If a survey boat's hull floods, fixed buoyancy must keep it up. Part of it goes on each side of the battery. Datum: hull centreline and deck top.
- Each piece must displace at least 1 litre, and still do so after years in a damp bilge.
- It rests on the vee bottom, which rises 20° outward from a keel 198 mm below the deck.
- The battery's tray reaches 58 mm from the centreline.
- At the narrow aft end the hull's side meets the bottom 119 mm from the centreline.
- From a cross frame to that aft end there are 215 mm.
- Slack leads lie on top, so the space less than 65 mm below the deck stays free.
- It must suit either side of the hull.
- 48 a year.

Closed-cell foam keeps its buoyancy even if it is cut or punctured, so it suits a place that nobody inspects.

The section fills the room between tray and side: from 61 to 117 mm off the centreline, 3 mm clear of the tray and 2 mm clear of the hull's corner. Its top is flat, 70 mm below the deck, for the leads to lie on. Its underside slopes at 20° to sit flat on the bottom, where it is glued. That makes it 106 mm high at the inner face and 85 mm at the outer.

At 210 mm long it displaces 1.12 litres (95.6 × 56 × 210 mm). The section is constant, so long strips are bevelled once and sawn to length. Turned end for end, the same piece fits the other side.

The model, in build123d:

```python
"""Side foam."""

import math
from build123d import *

DEADRISE = 20
KEEL = -198
SIDE_FOAM = (61, 117, 210, 339, -70)  # inner and outer x, length, y of its middle in the hull (not used here: the piece is drawn about y = 0), top


def tan(a):
    return math.tan(math.radians(a))


def bottom_z(x):
    """Height of the bottom's inner face."""
    return KEEL + abs(x) * tan(DEADRISE)


def foam_section(inner, outer, length, y, top):
    return [(inner, bottom_z(inner)), (outer, bottom_z(outer)), (outer, top), (inner, top)]


sizes = SIDE_FOAM

with BuildPart() as foam:
    with BuildSketch(Plane.XZ):
        Polygon(*foam_section(*sizes), align=None)
    extrude(amount=sizes[2] / 2, both=True)

result = foam.part
```
